- Forearm of a 40 kg palletizing robot; 300 a year; light, as the shoulder lifts it.
- Datum: elbow axis; x to the wrist, y up, z from the lower arm's mid-plane.
- Elbow: 60 mm shaft. Between its ears turn the arm's head (z ±60, radius 62) and a levelling plate (z −156 to −64) with one ear 165 out, its cap at z −173.
- Drive rod: 32 pin, 340 out at 176°; eye 76 across, 34 wide, at z −50.
- Wrist: x 755, two 32007 bearings, cones from z ±9 outward, between cheeks 80 apart.
- A levelling rod runs forward from (82, 74) at z −81.
- Harness, 34 thick, enters round the elbow axis at z −243. Clips, M8: (146, 42), (178, 42), (640, 20).
- Hose, on top: M8 at x 88, 162; M6 at x 678, 692.
- Gripper lead, M16 glands: (590, 4) near, (670, 22) far.
- Peak: 21 kN at the rod; at the wrist, 4.6 kN across the arm and 8.7 kN along it.

The arm is a hollow beam with a fork at each pivot behind the wrist. One cored sand casting in A356 gives that shape lightly. It is treated to T6 before machining.

The forearm is a box with walls mostly 9 mm thick. It tapers from 140 × 127 at x 252 to 96 × 72 at x 660, as the bending moment falls toward the wrist.

Round the elbow it widens to a hood, open below, from z −189 to 86. Plate and rod work inside it, and a slot in its roof lets the plate's lower ear through when the arm points down.

- Near elbow ear: bored 60, to grip the shaft.
- Far ear: bored 70 for a steel bush, in which a sleeve on the shaft can slide, so clamping the bearings does not bend the fork.
- Tail: ears 42 apart, bored 32 in one pass.
- Nose: 72 wide, 4 clear of each wrist cheek.
- Harness: a round cup on the near side, notched toward the wrist.

CAD program (build123d, mm):

```python
"""Upper arm."""

import functools
import math
from build123d import *

ARM = 755  # lower arm, upper arm and all three rods
CRANK, TAIL_ANGLE = 340, 176  # crank and tail; the tail's angle to the forearm
DRIVE_LANE = -50
TOP_LANE = -81
DRAFT, STOCK = 1.5, 3  # castings: degrees, and stock on machined faces
PITCH = {3: 0.5, 4: 0.7, 5: 0.8, 6: 1, 8: 1.25, 10: 1.5, 12: 1.75, 16: 2, 20: 2.5}
DRILL_POINT = 140
SEAT = 0.01  # a bearing's shaft is so much larger than it (k5), and its housing so much smaller (M7)
CLAMPING_D = 7  # holes by which a casting is screwed to the machine's table
PIN_D = 32
EAR_FACE = 21
FORK_HALF = 43
ELBOW_SEAL = (60, 80, 7)
WRIST_ABUTMENT = 55
CAGE_ROOM = 4
HOOD_NEAR, HOOD_FAR, NEAR_BOSS_IN, FAR_BOSS_OUT = -189, 86, -161, 90
HOOD_NEAR_IN, HOOD_FAR_IN, HOOD_OPEN, HOOD_LIP = -177, 66, -130, 136
ROOF_SLOT = (-14, 160, -98)  # lets the plate's lower ear through when the arm points down
ELBOW_BUSH = (70, 20)
CUP_R = 95
CUP_BORE_R = 57
CUP_TOP = -243
CUP_NOTCH = 46
CUP_PCD = 152
UPPER_PARTING, UPPER_WALL, TAIL_R, NOSE_R, NOSE_HALF = -20, 9, 50, 54, 36
UPPER_ROWS = [  # x, underside, top, near, far, lower radius, upper radius
    (-339, -20, 68, -90, -10, 8, 10),
    (-290, -4, 98, -102, 0, 8, 14),
    (-250, 6, 122, -124, 16, 8, 18),
    (-166, 14, 151, -173, 59, 8, 22),
    (-110, -8, 162, HOOD_NEAR, 78, 8, 22),
    (-50, -30, 168, HOOD_NEAR, HOOD_FAR, 8, 22),
    (60, -28, 171, HOOD_NEAR, HOOD_FAR, 8, 22),
    (130, 6, 170, HOOD_NEAR, HOOD_FAR, 8, 22),
    (192, 26, 168, HOOD_NEAR, 85, 8, 22),
    (207, 26, 167, -175, 81, 8, 22),
    (222, 26, 166, -100, 75, 10, 22),
    (252, 24, 164, -61, 66, 14, 22),
    (353, 12, 155, -55, 55, 18, 24),
    (452, -2, 128, -50, 50, 18, 22),
    (552, -18, 93, -44, 44, 16, 20),
    (660, -34, 62, -36, 36, 14, 14),
    (755, -47, 47, -33, 33, 12, 12),
]
HOOD_ROWS = [  # the room under the hood
    (-282, HOOD_OPEN, 86, -88, -12, 8, 10),
    (-250, HOOD_OPEN, 106, -106, 0, 10, 12),
    (-212, HOOD_OPEN, 120, -128, 20, 10, 14),
    (-166, HOOD_OPEN, 138, -159, 45, 10, 14),
    (-110, HOOD_OPEN, 150, HOOD_NEAR_IN + 1, HOOD_FAR_IN - 1, 10, 12),
    (-50, HOOD_OPEN, 157, HOOD_NEAR_IN, HOOD_FAR_IN, 10, 12),
    (60, HOOD_OPEN, 160, HOOD_NEAR_IN, HOOD_FAR_IN, 10, 12),
    (158, HOOD_OPEN, 157, HOOD_NEAR_IN, HOOD_FAR_IN, 10, 12),  # from here the far wall blends into the forearm's floor
    (176, HOOD_OPEN, 157, HOOD_NEAR_IN, 60, 10, 12),
    (183, HOOD_OPEN, 157, HOOD_NEAR_IN, 46, 10, 12),
]
FOREARM_ROWS = [  # the room in the forearm
    (170, 38, 150, -50, 62, 10, 14),
    (252, 34, 152, -50, 50, 10, 14),
    *[(x, y0 + UPPER_WALL, y1 - UPPER_WALL, z0 + UPPER_WALL, z1 - UPPER_WALL, r0 - 6, r1 - 6) for x, y0, y1, z0, z1, r0, r1 in UPPER_ROWS[-5:-1]],
    (698, -30, 46, -26, 26, 8, 8),
]
FOREARM_WINDOW, LEAD_IN_AT = (590, 28), (590, 4, -46)  # core window on the far side, and the gripper lead's gland behind the harness
TAIL_CLAMP_AT, TAIL_CLAMP_SEATS, CLAMP_SEAT_D = (-250, 70), (-119, 12), 16  # flats cast into the tail's sloping sides, where the clamping holes start
HOSE_CLAMPS_AT, HOOD_PAD_TOP = (88, 162), 173
NOSE_PAD, NOSE_PAD_TOP = (674, 62, 62), 76  # x, length, width
OUTLET_AT = (670, 22, 58)
OUTLET_CORE_D = 11  # its boss is cored, and so freezes with the wall
STALK_AT = (656, -16)
STALK_SCREWS = (22, 36)
HARNESS_CLAMPS_AT = [(146, 42, HOOD_NEAR - STOCK, 12), (178, 42, HOOD_NEAR - STOCK, 12), (640, 20, -64, 32)]  # x, y, face, height of the boss
WRIST_BEARING = (35, 62, 18)
NOSE_BEARING_AT = 9


def polar(r, angle):
    return r * math.cos(math.radians(angle)), r * math.sin(math.radians(angle))


def lean(depth):
    return abs(depth) * math.tan(math.radians(DRAFT))


def top(z, x=0, y=0):
    """A place on a face that looks along +Z."""
    return Pos(x, y, z)


def under(z, x=0, y=0):
    """A place on a face that looks along -Z."""
    return Pos(x, y, z) * Rot(180, 0, 0)


def facing_to(way, x, y, z):
    """A place on a face that looks along +X, -X, +Y or -Y."""
    return Pos(x, y, z) * {"+X": Rot(0, 90, 0), "-X": Rot(0, -90, 0), "+Y": Rot(-90, 0, 0), "-Y": Rot(90, 0, 0)}[way]


def circle_of(d, count, start=0):
    return [Pos(*polar(d / 2, start + 360 * k / count)) for k in range(count)]


def belt(wheels):
    """The face inside a belt laid anticlockwise round wheels (x, y, r); a negative r makes a hollow."""
    normals = [math.atan2(b[1] - a[1], b[0] - a[0]) - math.acos((a[2] - b[2]) / math.dist(a[:2], b[:2])) for a, b in zip(wheels, wheels[1:] + wheels[:1])]
    on = lambda wheel, angle: (wheel[0] + wheel[2] * math.cos(angle), wheel[1] + wheel[2] * math.sin(angle))
    edges = []
    for k, wheel in enumerate(wheels):
        way = math.copysign(1, wheel[2])
        middle = normals[k - 1] + way * (way * (normals[k] - normals[k - 1]) % math.tau) / 2
        edges.append(Edge.make_three_point_arc(on(wheel, normals[k - 1]), on(wheel, middle), on(wheel, normals[k])))
        edges.append(Edge.make_line(on(wheel, normals[k]), on(wheels[(k + 1) % len(wheels)], normals[k])))
    return Face(Wire(edges))


def slab(wheels, z0, z1, mid=None, edge=(4, 4), draft=DRAFT):
    """A cast plate inside a belt, drafted both ways from mid, with rounded edges at z0 and z1."""
    mid = (z0 + z1) / 2 if mid is None else mid
    outline = belt(wheels).moved(Pos(0, 0, mid))
    with BuildPart() as plate:
        for z in (z0, z1):
            if z != mid:
                extrude(outline if z > mid else -outline, abs(z - mid), taper=draft)
        for end, radius in zip((0, -1), edge):
            if radius:
                fillet(plate.faces().sort_by(Axis.Z)[end].edges(), radius)
    return plate.part


def revolved(points, rounds=()):
    """A solid of revolution about Z from its half section (r, z); rounds: (index of a corner, radius)."""
    with BuildPart() as solid:
        with BuildSketch(Plane.XZ) as half:
            with BuildLine():
                Polyline(*points, close=True)
            make_face()
            for index, radius in rounds:
                if radius:
                    fillet(half.vertices().sort_by_distance((*points[index], 0))[0], radius)
        revolve(axis=Axis.Z)
    return solid.part


def hub(r, z0, z1, mid=None, edge=(4, 4), at=(0, 0)):
    """A cast boss, drafted both ways from mid."""
    mid = (z0 + z1) / 2 if mid is None else mid
    side = [(r - lean(z - mid), z) for z in sorted({z0, mid, z1})]
    return revolved([(0, z0), *side, (0, z1)], [(1, edge[0]), (len(side), edge[1])]).moved(Pos(*at))


def section(x, y0, y1, z0, z1, r0, r1, mid):
    """Poles of the outline across X: y0 to y1 wide at the parting, drafted toward z0 and z1, with radii r0 at y0 and r1 at y1."""
    corners = []
    for y, way, z, r in ((y1, 1, z1, r1), (y0, -1, z1, r0), (y0, -1, z0, r0), (y1, 1, z0, r1)):
        up, r = math.copysign(1, z - mid), min(r, 0.8 * abs(z - mid))
        tip = y - way * lean(z - mid)
        corner = [Vector(x, tip + way * lean(r), z - up * r), Vector(x, tip, z), Vector(x, tip - way * r, z)]
        corners += corner if way * up > 0 else corner[::-1]
    return [Vector(x, y1, mid), *corners[:6], Vector(x, y0, mid), *corners[6:], Vector(x, y1, mid)]


def body(rows, mid=0):
    """A smooth cast body along X, lofted through rows (x, y0, y1, z0, z1, r0, r1) without overshoot, and parted at z = mid."""
    steps = [math.hypot(b[0] - a[0], max(abs(v - u) for u, v in zip(a[1:5], b[1:5]))) for a, b in zip(rows, rows[1:])]
    rates = [[(v - u) / h for u, v in zip(a, b)] for a, b, h in zip(rows, rows[1:], steps)]
    slopes = [rates[0], *([2 * p * q / (p + q) if p * q > 0 else 0 for p, q in zip(a, b)] for a, b in zip(rates, rates[1:])), rates[-1]]
    sides = [(0, 2), (1, 4), (3, 5), (4, 7), (6, 8), (7, 9), (8, 11), (10, 12), (11, 14), (13, 15)]  # straights and corners in turn
    weights = {2: [1, 1], 3: [1, math.sqrt(0.5), 1]}
    along = lambda k, way: section(*(v + way * s for v, s in zip(rows[k], slopes[k])), mid)
    skin = []
    for k, h in enumerate(steps):
        nets = [along(k, 0), along(k, h / 3), along(k + 1, -h / 3), along(k + 1, 0)]
        skin += [Face.make_bezier_surface([net[a:b] for net in nets], [weights[b - a]] * 4) for a, b in sides]
    for end in (along(0, 0), along(-1, 0)):
        skin.append(Face(Wire([Edge.make_bezier(*end[a:b], weights=weights[b - a]) for a, b in sides])))
    return Solid(Shell(skin)).fix()


def stepped(start, *steps, edge=0.5, inside=False):
    """The contour (r, z) of a shaft or bore through steps (diameter, z where it ends), with its outer corners chamfered."""
    out, points, z = -1 if inside else 1, [], start
    for k, (d, end) in enumerate(steps):
        rises = [out * (d - steps[j][0]) / 2 if 0 <= j < len(steps) else math.inf for j in (k - 1, k + 1)]
        first, last = (min(edge, rise) for rise in rises)
        points += [(d / 2 - out * first, z), (d / 2, z + first)] if first > 0.1 else [(d / 2, z)]
        points += [(d / 2, end - last), (d / 2 - out * last, end)] if last > 0.1 else [(d / 2, end)]
        z = end
    return points


def turned(outer, inner=None):
    """A turned piece between an outer and an inner contour, both with z rising."""
    return revolved([*outer, *(inner[::-1] if inner else [(0, outer[-1][1]), (0, outer[0][1])])])


def tube(bore, outside, z0, z1, edge=0.0):
    return turned(stepped(z0, (outside, z1), edge=edge), stepped(z0, (bore, z1), edge=edge, inside=True) if bore else None)


FEATURES = []


def machine(kind, cutter, **sizes):
    FEATURES.append(dict(kind=kind, places=Locations((0, 0, 0)).locations, **sizes))
    add(cutter, mode=Mode.SUBTRACT)


def point_of(d, angle=DRILL_POINT):
    return d / 2 / math.tan(math.radians(angle / 2))


def faced(d, stock=8):
    """A round flat: all that stands above the place is taken off."""
    machine("face", tube(0, d, 0, stock), d=d, stock=stock)


def bored(d, depth, lead=1.0, fit=True):
    """A flat-bottomed or through bore with its lead-in."""
    mouth = [(d / 2, -lead), (d / 2 + lead, 0)] if lead else [(d / 2, 0)]
    machine("bore", revolved([(0, -depth), (d / 2, -depth), *mouth, (0, 0)]), d=d, depth=depth, lead=lead, fit=fit)


def clamping_hole(depth):
    machine("clamp", tube(0, CLAMPING_D, -depth, 0), d=CLAMPING_D, depth=depth)


def tapped(d, depth, pitch=None, deep=None):
    """A thread to depth, in a hole drilled two pitches deeper, or to deep."""
    pitch = pitch or PITCH[d]
    core, deep = round(d - pitch + 0.01, 1), deep or depth + 2 * pitch
    machine("tap", revolved([(0, -deep - point_of(core)), (core / 2, -deep), (core / 2, -depth), (d / 2, -depth), (d / 2, 0), (0, 0)]),
            d=d, depth=depth, pitch=pitch, core=core, deep=deep)


def oval(at, span, r):
    return [(at[0] - span / 2, at[1], r), (at[0] + span / 2, at[1], r)]


def rounded_box(at, length, width, r):
    return [(at[0] + x * (length / 2 - r), at[1] + y * (width / 2 - r), r) for x, y in ((1, -1), (1, 1), (-1, 1), (-1, -1))]


def cup_seat(size, depth, abutment):
    """The seat of a tapered roller bearing's cup, with room behind it for the cage."""
    bored(size[1] - SEAT, depth)
    with Locations(top(-depth)):
        bored(abutment, CAGE_ROOM, 0, False)


def bush_seat(bush, sleeve_d, ear):
    """A fork's far ear: the bush stops on a lip, which the sleeve passes."""
    bored(*bush)
    with Locations(top(-bush[1])):
        bored(sleeve_d + 2, ear - bush[1] + 2, 0, False)


def head_core(r, z0, z1, mid, at=(0, 0)):
    """A round core through a boss, with a print at each end."""
    return hub(r, z0 - 25, z1 + 25, mid, (0, 0), at)


TAIL_AT = polar(CRANK, TAIL_ANGLE)


def top_pad(x, y, z, length, width, depth):
    """A pad on the arm's back, left as cast."""
    return slab(rounded_box((0, 0), length, width, 12), -depth, 0, -depth, (0, 2)).moved(facing_to("+Y", x, y, z))


@functools.cache
def upper_arm_outside():
    mid = UPPER_PARTING
    with BuildPart() as arm:
        add(body(UPPER_ROWS, mid))
        add(hub(CUP_R + lean(CUP_TOP - mid), CUP_TOP - STOCK, FAR_BOSS_OUT + STOCK, mid, (4, 8)))
        add(hub(TAIL_R, DRIVE_LANE - FORK_HALF - STOCK, DRIVE_LANE + FORK_HALF + STOCK, mid, at=TAIL_AT))
        add(hub(NOSE_R, -NOSE_HALF - STOCK, NOSE_HALF + STOCK, mid, at=(ARM, 0)))
        add(top_pad(sum(HOSE_CLAMPS_AT) / 2, HOOD_PAD_TOP, mid, 116, 40, 10))
        add(top_pad(NOSE_PAD[0], NOSE_PAD_TOP, 0, *NOSE_PAD[1:], 32))
        for x, y, z, height in HARNESS_CLAMPS_AT:
            add(hub(13, z - STOCK, z + height, z + height, (2, 0), (x, y)))
        x, y, z = LEAD_IN_AT
        add(hub(14, z - STOCK, z + UPPER_WALL, z + UPPER_WALL, (2, 0), (x, y)))
        x, y, z = OUTLET_AT
        add(hub(15, NOSE_HALF - 6, z + STOCK, NOSE_HALF - 6, (0, 2), (x, y)))
        add(hub(CUP_BORE_R + 2, CUP_TOP - 10, HOOD_NEAR - STOCK, CUP_TOP - 10, (0, 3)), mode=Mode.SUBTRACT)
        add(slab(oval((CUP_R - 10, 0), CUP_R - 20, CUP_NOTCH / 2 + 1), CUP_TOP - 10, HOOD_NEAR - 8, CUP_TOP - 10, (0, 8)), mode=Mode.SUBTRACT)
        near, far = TAIL_CLAMP_SEATS
        with Locations(under(near, *TAIL_CLAMP_AT), top(far, *TAIL_CLAMP_AT)):
            add(hub(CLAMP_SEAT_D / 2, 0, CLAMP_SEAT_D, CLAMP_SEAT_D, (2, 0)), mode=Mode.SUBTRACT)
    return arm.part


def fork_slot(wheels, mid):
    """The gap of a fork for the drive rod."""
    return slab(wheels, DRIVE_LANE - EAR_FACE, DRIVE_LANE + EAR_FACE, mid, (0, 0))


@functools.cache
def upper_arm_room():
    """Hood, rod window and hollow forearm."""
    mid = UPPER_PARTING
    with BuildPart() as room:
        add(body(HOOD_ROWS, mid))
        add(hub(52, HOOD_NEAR_IN - 10, NEAR_BOSS_IN, HOOD_NEAR_IN - 10, (0, 4)), mode=Mode.SUBTRACT)
        add(slab(rounded_box((240, (HOOD_LIP + HOOD_OPEN + 14) / 2), 180, HOOD_LIP - HOOD_OPEN - 14, 12), HOOD_NEAR_IN + 1, TOP_LANE + 16, TOP_LANE + 16, (6, 0)))
        x0, x1, z = ROOF_SLOT
        add(slab(rounded_box(((x0 + x1) / 2, HOOD_LIP + 28), x1 - x0, 90, 12), HOOD_NEAR_IN + 2, z, z, (6, 0)))
        add(body(FOREARM_ROWS, mid / 2))
        add(slab(oval(FOREARM_WINDOW, 50, 17), 10, 75, 10, (0, 0)))
        add(tube(0, OUTLET_CORE_D, 10, 75).moved(Pos(*OUTLET_AT[:2])))
    return room.part


def upper_arm_cores():
    x, y = TAIL_AT
    slot = fork_slot([(x - 30, y + 30, 55), (x - 40, y - 60, 40), (x + 90, y - 70, 20), (x + 40, y + 56, 24)], DRIVE_LANE + EAR_FACE)
    return [upper_arm_room(), slot, head_core(25, -NOSE_HALF, NOSE_HALF, UPPER_PARTING, (ARM, 0))]


def fork_bores(x, y):
    """Both ears of a fork, bored in line."""
    with Locations(under(DRIVE_LANE - FORK_HALF, x, y)):
        faced(2 * TAIL_R + 2, 20)
        bored(PIN_D, 2 * FORK_HALF + 0.5)
    with Locations(top(DRIVE_LANE + FORK_HALF, x, y)):
        faced(2 * TAIL_R + 2, 20)


with BuildPart() as arm:
    add(upper_arm_outside())
    add(upper_arm_cores(), mode=Mode.SUBTRACT)
    with Locations(under(CUP_TOP)):
        faced(2 * CUP_R + 6)
        with Locations(circle_of(CUP_PCD, 4, 45)):
            tapped(6, 14)
    with Locations(under(HOOD_NEAR)):
        faced(100)
        bored(ELBOW_SEAL[0], NEAR_BOSS_IN - HOOD_NEAR + 2)
    with Locations(top(FAR_BOSS_OUT)):
        faced(2 * CUP_R + 12)
        bush_seat(ELBOW_BUSH, ELBOW_SEAL[0], FAR_BOSS_OUT - HOOD_FAR_IN)
    fork_bores(*TAIL_AT)
    with Locations(top(NOSE_HALF, ARM), under(-NOSE_HALF, ARM)):
        faced(2 * NOSE_R + 2)
        cup_seat(WRIST_BEARING, NOSE_HALF - NOSE_BEARING_AT, WRIST_ABUTMENT)
    with Locations([under(z, x, y) for x, y, z, _ in HARNESS_CLAMPS_AT]):
        faced(30)
        tapped(8, 19)
    with Locations(under(LEAD_IN_AT[2], *LEAD_IN_AT[:2])):
        faced(32)
        tapped(16, 12, 1.5, 20)
    with Locations([facing_to("+Y", x, HOOD_PAD_TOP, UPPER_PARTING) for x in HOSE_CLAMPS_AT]):
        tapped(8, 19)
    with Locations([facing_to("+Y", STALK_AT[0] + x, NOSE_PAD_TOP, STALK_AT[1]) for x in STALK_SCREWS]):
        tapped(6, 12)
    with Locations(Pos(OUTLET_AT)):
        faced(32)
        tapped(16, 14, 1.5, 36)
    with Locations(top(55, 440, 40), under(-55, 440, 40)):
        clamping_hole(80)
    near, far = TAIL_CLAMP_SEATS
    with Locations(under(near, *TAIL_CLAMP_AT), top(far, *TAIL_CLAMP_AT)):
        clamping_hole(20)

result = arm.part
```
